Two of these hold a machine's electrical plate upright and prop the beam above it. Take the top of the cabinet's floor sheet as zero, and the beam's centre plane as the depth datum.

Below the 1 mm floor runs a bearer 50 mm wide, on the same centre plane. The beam's underside is at 707 mm and it is 60 mm wide. Both are welded steel. The plate's back lies 12.5 mm in front of the centre plane. It hangs on two M6 weld studs per post, at 154 and 394 mm, and one of the two posts takes an earth stud with a 20 mm base on its front, at 594 mm. A bin shelf starts 18 mm behind the centre plane.

Allow 500 N downward from the beam, and 120 N from the plate acting 50 mm in front of it. Dry indoor air. 120 a year.

A hollow section does both jobs: a column for the beam and a flat face for the studs. It is sawn square from S235, 50 × 25 × 1.5 mm, 707 mm long, and welded at both ends.

The 25 mm side runs front to back. Centred on the beam, it puts the front face exactly where the plate's back must be and leaves 5.5 mm to the bin shelf. The 50 mm side faces the plate. Between its 4 mm corner radii, 42 mm is flat, enough for the 20 mm earth stud base.

The load is small. The tube yields at about 49 kN, and its Euler buckling load over 707 mm, even with pinned ends, is about 90 kN. No screw cuts into the wall, so 1.5 mm is enough and the piece needs no drilling.

The part in CadQuery (millimetres):

```python
"""Plate post. It lies along x about its middle; in the cabinet x points up and z to the front.
FLOOR and WAIST_Z are heights above the ground; the brief's zero is FLOOR_TOP."""

import cadquery as cq

FLOOR = 100
RAIL_W, RAIL_H = 50, 25  # the tube's width and its depth, front to back; the rails under the floor are RAIL_H high too
WAIST_Z = 833
TUBE_WALL, LIGHT_WALL, TUBE_R = 2, 1.5, 4  # the light wall is for posts and tubes that take no screw
THIN = 1
BASE_TOP = FLOOR + RAIL_H
FLOOR_TOP = BASE_TOP + THIN


def box_tube(length, w, h, wall=TUBE_WALL, r=TUBE_R):
    """A hollow section along x about its middle, from y = 0 and z = 0."""
    bore = (
        cq.Workplane("XY")
        .box(length, w - 2 * wall, h - 2 * wall, centered=(True, False, False))
        .edges("|X")
        .fillet(r - wall)
        .translate((0, wall, wall))
    )
    return (
        cq.Workplane("XY")
        .box(length, w, h, centered=(True, False, False))
        .edges("|X")
        .fillet(r)
        .cut(bore)
    )


length = WAIST_Z - FLOOR_TOP
w = RAIL_W
h = RAIL_H
wall = LIGHT_WALL
r = TUBE_R

result = box_tube(length, w, h, wall, r)
```
